Two probes, one for control and one against freezing, measure the air in a refrigerator's chamber. They need a guard on the upright face of a step in the chamber. Datum: the fixing hole in that face; u right, v up, in mm. 12,000 a year.
- The hole is 4 wide, with a boss for a 3.5 mm tapping screw behind it.
- Each probe is 6 × 6 × 25 and must read air, not the wall.
- Their leads leave through an 8 mm tube at (−26, −42), which must be covered.
- The step's top edge is at v 42, with open chamber above and behind it.
- A separate lid, u ±15, v −38 to 26 and 2 thick, hides the screw and lies flush. Its snap ring needs a 16 mm hole at (0, −17) in a 2 mm wall. A finger must reach its lower edge.
- Room: v up to 70, u up to 75, 20 forward.
- Goods knock against it; wiped with 70% ethanol.

The probes need moving air and protection from goods, so the guard is an open-backed box moulded in HIPS, 80 × 122 × 14 mm with 2 mm walls.

**Air.** The box reaches v 61, 19 mm above the step's edge. There its open back faces the chamber, and air gets in behind the front wall. Probes fixed to the inside of that wall stand 14 − 2 − 6 = 6 mm off the step. The box reaches down to v −61, so it covers the lead tube.

**Screw.** One pillar in the middle takes it. A bore from the front leaves a 2 mm web on the step, so the head sits deep inside.

**Lid.** A recess 2 mm deep makes it flush, with 0.6 mm of play at its sides and top. The wall steps back behind the recess and stays 2 mm thick, as the snap ring needs. A slot 28 × 9 mm, from v −44 to −35, lets a fingertip reach the lid's lower edge and get behind it: the lid ends at v −38, so it overhangs the slot by 3 mm. A slot of 28 × 6 mm would end level with the lid and leave nothing to hook. Between the slot and the snap ring's hole, 10 mm of wall remain.

The sides lean 2° for release.

The part in CadQuery (millimetres):

```python
"""Sensor housing, lying on its open back: x is u, y is v, and z points forward from the step's face. The flap is the lid."""

import cadquery as cq

WALL = 2
INNER_R = 0.5 * WALL
SENSOR_BOX_SIZE = (80, 122, 14)
FLAP_HALF, FLAP_ZS, FLAP_SLOT, FLAP_SNAP = 15, (-38, 26), 7, (0, -17)
SNAP_D = 16


def oblong(w, h, r, grow=0):
    """A rounded rectangle, grown on every side along with its corner radius."""
    return cq.Sketch().rect(w + 2 * grow, h + 2 * grow).vertices().fillet(r + grow)


def facing_down(z, y=0):
    """A workplane at height z that extrudes towards the open side."""
    return cq.Workplane(cq.Plane((0, y, z), (1, 0, 0), (0, 0, -1)))


w, h, depth = SENSOR_BOX_SIZE
seat_low, seat_high = FLAP_ZS[0] - FLAP_SLOT, FLAP_ZS[1]
seat_y = (seat_low + seat_high) / 2
seat = (2 * FLAP_HALF, seat_high - seat_low, 4)

# Drafted box, hollow from below
cavity = (
    cq.Workplane("XY")
    .placeSketch(oblong(w, h, 4, -WALL))
    .extrude(depth - WALL, taper=2)
    .faces(">Z")
    .edges()
    .fillet(INNER_R)
)
body = cq.Workplane("XY").placeSketch(oblong(w, h, 4)).extrude(depth, taper=2).cut(cavity)

# Flap seat: thickened underneath, rounded into the ceiling, recessed on top
body = body.union(
    facing_down(depth - WALL, seat_y).placeSketch(oblong(*seat, 2.5)).extrude(WALL, taper=2)
)
body = body.edges(
    cq.selectors.BoxSelector(
        (-FLAP_HALF - 3, seat_low - 3, depth - WALL - 0.5),
        (FLAP_HALF + 3, seat_high + 3, depth - WALL + 0.5),
    )
).fillet(INNER_R)
body = body.cut(
    facing_down(depth, seat_y).placeSketch(oblong(*seat, 0.6)).extrude(WALL, taper=2)
)

# Slot at the end of the flap; it runs on 3 mm behind the flap, so that a fingertip can hook the edge
slot_low, slot_high = seat_low + 1, FLAP_ZS[0] + 3
body = body.cut(
    cq.Workplane("XY", origin=(0, (slot_low + slot_high) / 2, 0))
    .placeSketch(oblong(2 * (FLAP_HALF - 1), slot_high - slot_low, 2))
    .extrude(depth)
)

# Screw post and snap hole
body = body.union(facing_down(depth - 2 * WALL).circle(12 / 2).extrude(depth - 2 * WALL, taper=1))
body = body.cut(facing_down(depth - WALL).circle(8.5 / 2).extrude(depth - 2 * WALL, taper=1))
body = body.cut(cq.Workplane("XY").circle(4 / 2).extrude(depth))
body = body.cut(cq.Workplane("XY").center(*FLAP_SNAP).circle(SNAP_D / 2).extrude(depth))

result = body
```
